The lower end of an upright heating element, 0.6 kg in all, rests on this part, with its axis 57.5 in front of a steel back plate. Taking the seat on the axis as datum, an M5 rod passes through it, a 5 mm peg points down 11.5 towards the plate, a spring of 10 diameter presses up from below with 205 N against the element's end cap, and two M4 studs stand out of the plate at 14 to each side, 17.5 below the seat. The element's length varies by 2.65 either way, the nuts are tightened from the front, cooling air rises past, and 2,000 are needed a year.

The varying length is the main point, so the two stud holes are upright slots, 11 x 4.5 mm. A 4 mm stud can move 3.5 mm each way in them, more than the 2.65 needed.

I use 2 mm galvanised steel, laser cut with one bend. The spring presses the sheet against the cap, so the arm carries only weight: 6 N x 57.5 mm on a 24 mm wide section is about 22 MPa. That lets the arm stay narrow, with a 12 mm nose radius, and leaves room for the air.

Below the bend the leg widens to a 42 mm pad for the slots, clear of the spring for a nut driver. Rod and peg each have a 5.5 mm hole.

The part in CadQuery (millimetres):

```python
"""Bottom bracket."""

import cadquery as cq

SIDES = (-1, 1)
M4_HOLE, M5_HOLE = 4.5, 5.5
WALL_Y = 100
PLATE_T = 1.5
PLATE_Y = WALL_Y - PLATE_T
AXIS_Y = 41
PEG_Y = 11.5
BRACKET_T = 2
REACH, NOSE_R, CORNER_R = PLATE_Y - AXIS_Y, 12, 3
BOTTOM_W, BOTTOM_NECK, BOTTOM_LEG = 42, 8, 27
BOTTOM_STUDS, BOTTOM_SLOT = [(s * 14, -17.5) for s in SIDES], 11  # slots take the fired core's scatter


def folded():
    """The bent sheet, rounded inside and outside its bend."""
    return (
        cq.Workplane("YZ")
        .polyline([
            (REACH, -BOTTOM_NECK),
            (REACH, 0),
            (-NOSE_R, 0),
            (-NOSE_R, -BRACKET_T),
            (REACH - BRACKET_T, -BRACKET_T),
            (REACH - BRACKET_T, -BOTTOM_NECK),
        ])
        .close()
        .extrude(NOSE_R, both=True)
        .edges(cq.selectors.NearestToPointSelector((0, REACH, 0)))
        .fillet(2 * BRACKET_T)
        .edges(cq.selectors.NearestToPointSelector((0, REACH - BRACKET_T, -BRACKET_T)))
        .fillet(BRACKET_T)
    )


def arm():
    """A bracket's arm from above, with holes for the rod and the cap's peg."""
    return (
        cq.Workplane("XY")
        .moveTo(-NOSE_R, 0)
        .threePointArc((0, -NOSE_R), (NOSE_R, 0))
        .lineTo(NOSE_R, REACH)
        .lineTo(-NOSE_R, REACH)
        .close()
        .pushPoints([(0, 0), (0, PEG_Y)])
        .circle(M5_HOLE / 2)
        .extrude(BOTTOM_NECK, both=True)
    )


def bottom_pad():
    """The bottom bracket's slotted pad from the front, about its seat."""
    seat = cq.Workplane("XZ", origin=(0, REACH, 0))
    slots = seat.pushPoints(BOTTOM_STUDS).slot2D(BOTTOM_SLOT, M4_HOLE, 90).extrude(BRACKET_T)
    return (
        seat.center(0, -(BOTTOM_LEG + BOTTOM_NECK) / 2)
        .rect(BOTTOM_W, BOTTOM_LEG - BOTTOM_NECK)
        .extrude(BRACKET_T)
        .edges("|Y")
        .fillet(CORNER_R)
        .cut(slots)
    )


result = folded().intersect(arm()).union(bottom_pad())
```
